- Bridges two rails at the back of a small quadcopter and holds the antenna's connector.
- Datum: centre of the connector, y across the craft.
- Rails: each 5 mm wide, centred at y = ±12.5, with a flat seat 9 mm long and an M3 thread in its middle.
- Connector: SMA bulkhead type, 6.35 mm thread, with a hexagon 8 mm across flats behind and a nut of the same size in front. The thread reaches 10 mm beyond the plate's outer face, and the antenna needs the last 4 mm.
- Load: an 8.5 g antenna with its centre of mass 49 mm out, at 100 m/s². That is 42 N mm of twist about y.
- Outdoors, dry.
- 2,000 a year.

The load is a twist, shared by the two halves of the bridge. A strip 8 x 2 mm sees 21 N mm on each side, about 2 MPa, so phenolic laminate is ample. It is routed from 2 mm sheet.

The 8 mm length stays within the 9 mm seats on the rails. The strip is 32 mm wide and reaches 1 mm past each rail's outer face.

That strip is too narrow for the connector. The hexagon is 9.2 mm over its corners and the hole takes 6.5 mm, so the middle swells to a boss 11.5 mm across. The boss leaves 2.5 mm of laminate round the hole and backs the whole hexagon.

Fillets of 3 mm join boss and strip where the twist passes.

The model, in FreeCAD:

```python
"""Antenna plate."""

import FreeCAD as App
import Part
from FreeCAD import Vector

PLATE_T = 2
CLEAR_M3 = 3.2
RAIL_T = 5
RAIL_GAP = 20
RAIL_Y = (RAIL_GAP + RAIL_T) / 2
ANTENNA_PLATE_W, ANTENNA_PLATE_H, ANTENNA_BOSS = 32, 8, 11.5
SMA_HOLE = 6.5


def upright_edges(shape):
    return [e for e in shape.Edges if e.BoundBox.ZLength > PLATE_T / 2]


p = Part.makeBox(ANTENNA_PLATE_H, ANTENNA_PLATE_W, PLATE_T,
                 Vector(-ANTENNA_PLATE_H / 2, -ANTENNA_PLATE_W / 2, 0))
p = p.makeFillet(2, upright_edges(p))

# the boss is turned so that its seam lies inside the plate
boss = Part.makeCylinder(ANTENNA_BOSS / 2, PLATE_T)
boss.rotate(Vector(0, 0, 0), Vector(0, 0, 1), 90)
p = p.fuse(boss).removeSplitter()
p = p.makeFillet(3, [e for e in upright_edges(p) if abs(e.CenterOfMass.y) < ANTENNA_BOSS / 2])

holes = [Part.makeCylinder(SMA_HOLE / 2, PLATE_T + 2, Vector(0, 0, -1))]
for y in (RAIL_Y, -RAIL_Y):
    holes.append(Part.makeCylinder(CLEAR_M3 / 2, PLATE_T + 2, Vector(0, y, -1)))
p = p.cut(holes)

result = p
Part.show(result)
```
